A toy robot's left shin is made in two halves, and this is the inner one, between knee and ankle. All positions are from the knee axis and the seam. The outer half has 4.3 mm posts with 1.6 mm pilot holes on the knee axis, at 9.6 mm forward and 51 mm down, and at 16.5 mm back and 29 mm down. They stand 0.8 mm past the seam and take 2 x 8 mm screws with 3.8 mm heads, driven from this half. The thigh's tongue reaches 8.5 mm from the seam, turns 13° each way, and has a 7.3 mm eye for the knee pivot. A 3 x 16 mm steel pin, centred on the seam 11 mm back and 8 mm down, carries a link 6 mm wide. A child's twist loads that pin with up to 50 N, shared between both halves. The ankle lies 14 mm back and 60 mm down. There the foot's 7 mm tube passes through, tilting 12° each way, and a 7 x 2 mm O-ring needs a flat face 15.3 mm from the seam. The foot's cheek, 21 mm across, covers that face and starts 15.7 mm from the seam. Yearly need: 200,000.

Three joints meet in this shell, so their positions should come from one tool. It is an ABS injection moulding, parted at the seam, with a 2 mm wall that thins to about 1.5 mm in the knee's cheek and at the ankle's flat, and to 1 mm in the shallow recess round the knee's screw.

At the knee, a 7 mm well takes the outer half's post and is itself the pivot for the thigh's 7.3 mm eye. The screw there thus holds the knee as well as the two halves. A cheek covers the joint, and the shell is open under it for the thigh's tongue. Two more wells serve the lower posts.

The link pin sits in a blind hole that narrows to 3.02 mm, in a boss that starts 3.2 mm from the seam and so clears the link by 0.2 mm. Its 25 N share acts across the boss, which two braces tie to the calf.

The ankle has a 7.5 mm eye through a flat 15.3 mm from the seam, on which the O-ring rubs. A curved tongue in front, 7 mm wide on this half, covers the foot's opening as it tilts.

CAD program (CadQuery, mm):

```python
"""Left shin inner."""

import math
import cadquery as cq

WALL, LEG_WALL, DRAFT = 1.5, 2, 1
FAR = 45  # a length that runs out of any shell
WINDOW_LEAN = 4
CLEAR_D = 2.3
BOSS_D = 4.3
WELL_D = 7
WELL_BORE = 4.4
SPIGOT, SEAT, CORE_DRAFT = 0.8, 2.3, 0.6
WELL_EYE = 7.4
ANKLE = (14, -60)
LINK = (11, -8)  # the parallel link's pins, from hip and knee
LINK_WIDE = 6
LINK_BOSS_D = 6.4
ROD_D = 3
LINK_PIN_LENGTH = 16
KNEE_R = 9.7
KNEE_TONGUE = 8.5
KNEE_FACE = 16
SHIN_ROWS = [(-68, -6, 19, 16.5, 15.4, 3.4), (-61, -9.5, 20.5, 17.2, 15.6, 3.4), (-55, -12.5, 21.5, 18.2, 16, 3.3), (-47, -14.8, 23.5, 19, 16.4, 3.2), (-36, -16.5, 24, 18.8, 16.3, 3.2),
             (-24, -18, 21, 17.2, 15.4, 3.3), (-14, -19, 15.5, 15.6, 14.7, 3.6), (-4.5, -20, 12, 15.2, 14.6, 3.8), (-2.4, -19, 11.5, 14.4, 13.8, 3.8)]
SHIN_END, ANKLE_EYE_R, ANKLE_FLAT, INSTEP_R, INSTEP_HALF = -57, 6, 15.3, 32.2, 7
SHIN_SCREWS = [(0, 0, 13), (-9.6, -51, 7, 185, 10), (16.5, -29, 10, 15, 9)]
TRIM_RING = (16.8, 12.4, 1.3)  # a ring on the outer half's knee: outside, bore, height; the recess in this half's cheek is as wide as its bore
ANKLE_R = 10.5


def slope(angle):
    return math.tan(math.radians(angle))


def polar(centre, radius, angle):
    return centre[0] + radius * math.cos(math.radians(angle)), centre[1] + radius * math.sin(math.radians(angle))


def oblong(u0, u1, v0, v1, radius=0):
    return [(u0, v0, radius), (u1, v0, radius), (u1, v1, radius), (u0, v1, radius)]


def outline(corners, level=0.0, grow=0.0, plane="YZ"):
    """A closed wire through corners (u, v, radius), grown outward by so much."""
    points = [complex(*c[:2]) for c in corners]
    hand = math.copysign(1, sum((a.conjugate() * b).imag for a, b in zip(points, points[1:] + points[:1])))
    bends = []
    for k, p in enumerate(points):
        come, go = ((b - a) / abs(b - a) for a, b in ((points[k - 1], p), (p, points[(k + 1) % len(points)])))
        turn = math.atan2((go / come).imag, (go / come).real)
        out = -1j * hand * (come + go) / abs(come + go)
        p += out * grow / math.cos(turn / 2)
        convex = math.copysign(1, turn * hand)
        radius = max(corners[k][2] + grow * convex, 0.2) if corners[k][2:] and corners[k][2] else 0
        run = radius * abs(math.tan(turn / 2))
        bends.append((p - come * run, p - out * convex * radius * (1 / math.cos(turn / 2) - 1), p + go * run))
    at = lambda p: (p.real, p.imag)
    path = cq.Workplane(plane, origin=(level, 0, 0)).moveTo(*at(bends[0][0]))
    for (start, middle, end), following in zip(bends, bends[1:] + bends[:1]):
        if abs(end - start) > 1e-6:
            path = path.threePointArc(at(middle), at(end))
        if abs(following[0] - end) > 1e-6:
            path = path.lineTo(*at(following[0]))
    return path.wire()


def prism(corners, start, end, draft=DRAFT, grow=0.0):
    """A block along x that has the outline's size at start and narrows by the draft; a negative draft widens it."""
    levels = [(start, grow), (end, grow - abs(end - start) * slope(draft))]
    return cq.Solid.makeLoft([outline(corners, *level).val() for level in levels], True)


def post(at, d, start, end, draft=0.0):
    """A round post or hole along x, d across at start, that narrows by the draft; a negative draft widens it."""
    length = abs(end - start)
    place = cq.Vector(start, *at[:2]), cq.Vector(end - start, 0, 0)
    if draft:
        return cq.Solid.makeCone(d / 2, d / 2 - length * slope(draft), length, *place)
    return cq.Solid.makeCylinder(d / 2, length, *place)


def turned(at, profile):
    """A profile of (radius, level, corner radius) revolved about the x axis through at."""
    corners = [(level, r, *rest) for r, level, *rest in profile]
    return outline(corners, plane="XZ").revolve(360, (0, 0, 0), (1, 0, 0)).translate((0, *at)).val()


def several(solids):
    return cq.Workplane("XY").newObject(solids)


def section(along, low, high, height, full, base=0.0, lean=0.0):
    """Half a section of a shell: from low to high on the parting, and so high toward the side."""
    widest = (low + high) / 2
    a = (2 ** (-1 / full) - 0.5) / 0.375
    draft = height * slope(1.5 * DRAFT)
    at = lambda u, w: cq.Vector(-w, u, along + lean * w)
    start, top, end = at(low, base), at(widest, height), at(high, base)
    tangents = [
        (at(low + a * draft, a * height) - start) * 6,
        (at(widest + a * (high - widest - draft), height) - top) * 6,
        (end - at(high - a * draft, a * height)) * 6,
    ]
    curve = cq.Edge.makeSpline([start, top, end], tangents=tangents, parameters=[0, 0.5, 1], scale=False)
    return cq.Wire.assembleEdges([curve, cq.Edge.makeLine(end, start)])


def evenly(rows, count):
    """So many rows at even steps, on curves that pass through the given ones and never overshoot them."""
    steps = [math.hypot(b[0] - a[0], max(abs(v - u) for u, v in zip(a[1:4], b[1:4]))) for a, b in zip(rows, rows[1:])]
    rates = [[(v - u) / h for u, v in zip(a, b)] for a, b, h in zip(rows, rows[1:], steps)]
    slopes = [rates[0], *([2 * p * q / (p + q) if p * q > 0 else 0 for p, q in zip(a, b)] for a, b in zip(rates, rates[1:])), rates[-1]]
    run, out = [0], []
    for step in steps:
        run.append(run[-1] + step)
    for i in range(count):
        s = run[-1] * i / (count - 1)
        k = min(sum(r <= s for r in run), len(steps)) - 1
        t, h = (s - run[k]) / steps[k], steps[k]
        out.append([(1 + 2 * t) * (1 - t) ** 2 * a + t * (1 - t) ** 2 * h * p + t * t * (3 - 2 * t) * b + t * t * (t - 1) * h * q for a, b, p, q in zip(rows[k], rows[k + 1], slopes[k], slopes[k + 1])])
    return out


def limb(wall=0.0, count=16):
    """The inner half of the shin's smooth body, with draft on its ends.
    With a wall: the room inside it, which reaches past the parting."""
    rows = [(z, front, back, inner, n) for z, front, back, _, inner, n in SHIN_ROWS]
    if wall:
        fine, rows = evenly(rows, 240), []
        first, last = fine[0][0] + wall, fine[-1][0] - wall
        for row in ([min(max(r[0], first), last), *r[1:]] for r in fine[::4]):
            near = [(r, math.sqrt(wall**2 - (r[0] - row[0]) ** 2)) for r in fine if abs(r[0] - row[0]) < wall]
            row[1:4] = max(r[1] + d for r, d in near), min(r[2] - d for r, d in near), min(r[3] - d for r, d in near)
            if row[3] > 0.8 and row[2] - row[1] > 2 and (not rows or row[0] > rows[-1][0] + 0.01):
                rows.append(row)
    return cq.Solid.makeLoft([section(*row, base=-0.5 * bool(wall), lean=slope(0.7 * DRAFT) * (1 - 2 * k / (count - 1))) for k, row in enumerate(evenly(rows, count))])


def webs(screws, d, start, end):
    """Ribs that tie posts of that size to a near wall, for each screw that names a direction and a length."""
    rib = lambda at, toward, length: [polar(polar(at, out, toward), 0.38 * d * way, toward + 90) for out, way in ((0, -1), (length, -1), (length, 1), (0, 1))]
    return [prism(rib(at[:2], *at[3:]), start, end, -CORE_DRAFT) for at in screws if at[3:]]


def wells(screws):
    """Tubes from this shell's wall, down which the screws go."""
    return [*(post(at, WELL_D, 1, -FAR, -CORE_DRAFT) for at in screws), *webs(screws, WELL_D, 1, -FAR)]


def well_bores(screws):
    """Room for head and driver, the hole for the shank, and the socket for the post's tip."""
    head, hole, socket = WELL_BORE / 2, CLEAR_D / 2, BOSS_D / 2 + 0.15
    bore = [(0, 2), (socket, 2), (socket, -SPIGOT), (hole, -SPIGOT), (hole, -SEAT), (head, -SEAT), (head + FAR * slope(CORE_DRAFT), -FAR), (0, -FAR)]
    return [turned(at[:2], bore) for at in screws]


def shin_body(wall=0.0):
    """Half a shin with its rear lug, ankle eye and instep tongue, or with a wall the room in it."""
    base = 0.5 * bool(wall)
    lug = [(5, -2.4), (18.2, -2.4, 1.8), (18.2, -13, 3), (12, -19), (5, -19)]
    instep = cq.Workplane(obj=post(ANKLE, 2 * (INSTEP_R - wall), base, -(INSTEP_HALF - wall), WINDOW_LEAN if wall else DRAFT)).intersect(
        cq.Workplane(obj=prism(oblong(-25, 0, ANKLE[1] - 5, -41), 1, -10, DRAFT, -wall))
    )
    return (
        cq.Workplane(obj=limb(wall))
        .union(cq.Workplane(obj=prism(lug, base, -(11 - wall), DRAFT, -wall)))
        .union(instep)
        .cut(cq.Workplane(obj=post(ANKLE, 2 * (ANKLE_R + 0.5 + wall), -(ANKLE_FLAT - wall), -25, -15 if wall else -DRAFT)))
        .union(cq.Workplane(obj=post(ANKLE, 2 * (ANKLE_EYE_R - wall), base, -(ANKLE_FLAT - wall), CORE_DRAFT)))
    )


def shin_half(supports):
    """The shell of half a shin round these posts: a cheek for the knee on top, open below."""
    face, hem = KNEE_FACE, ANKLE[1] - 5.2
    below = [(-30, SHIN_END - 0.8), (2, SHIN_END - 0.8, 8), (8.5, hem, 3), (30, hem), (30, -80), (-30, -80)]
    room = (
        shin_body(LEG_WALL)
        .union(cq.Workplane(obj=post((0, 0), 2 * (KNEE_R - WALL), -8, -(face - WALL), DRAFT)))
        .union(cq.Workplane(obj=prism(oblong(-17, 15.6, -7, 14, 0.8), 0.5, -(KNEE_TONGUE + 0.5), WINDOW_LEAN, 0.5)))
        .union(cq.Workplane(obj=prism(oblong(-4, ANKLE[0] + 2.5, -75, SHIN_END + 1), 0.5, -(ANKLE_FLAT - WALL - 0.05), WINDOW_LEAN, 0.7)))
        .cut(several(supports))
    )
    cheek = [(0, -KNEE_TONGUE - 0.5), (KNEE_R, -KNEE_TONGUE - 0.5), (KNEE_R - 0.15, -face, 0.8), (0, -face)]
    return (
        shin_body()
        .union(several([turned((0, 0), cheek), post((0, 0), 10, 0, -10)]))
        .cut(room)
        .cut(cq.Workplane(obj=prism(below, 1, -25, -CORE_DRAFT)))
    )


def pin_socket():
    """A boss for one end of the link's pin, with braces that tie it to the calf."""
    face = LINK_WIDE / 2 + 0.2
    return [post(LINK, LINK_BOSS_D, -face, -20, -DRAFT), *webs([(*LINK, 0, -75, 12), (*LINK, 0, 0, 7)], 2.2, -(face + 0.4), -20)]


def pin_hole(d):
    """It narrows to d at its floor, where the pin's end has the least play."""
    face, r, floor = LINK_WIDE / 2 + 0.2, d / 2, LINK_PIN_LENGTH / 2 + 0.2
    return turned(LINK, [(0, -face), (r + 0.45, -face), (r + 0.05, -face - 0.4), (r, -floor), (0, -floor)])


def make_left_shin_inner():
    face = -KNEE_FACE
    thrust = post((0, 0), 9.4, -KNEE_TONGUE - 0.15, -20, -CORE_DRAFT)
    return (
        shin_half([*wells(SHIN_SCREWS), thrust, *pin_socket()])
        .cut(several([*well_bores(SHIN_SCREWS), pin_hole(ROD_D + 0.02), post(ANKLE, WELL_EYE + 0.1, -10, -20)]))
        .cut(cq.Workplane(obj=post((0, 0), TRIM_RING[1], face + 0.5, face - 1, -30)))
    )


result = make_left_shin_inner()
```
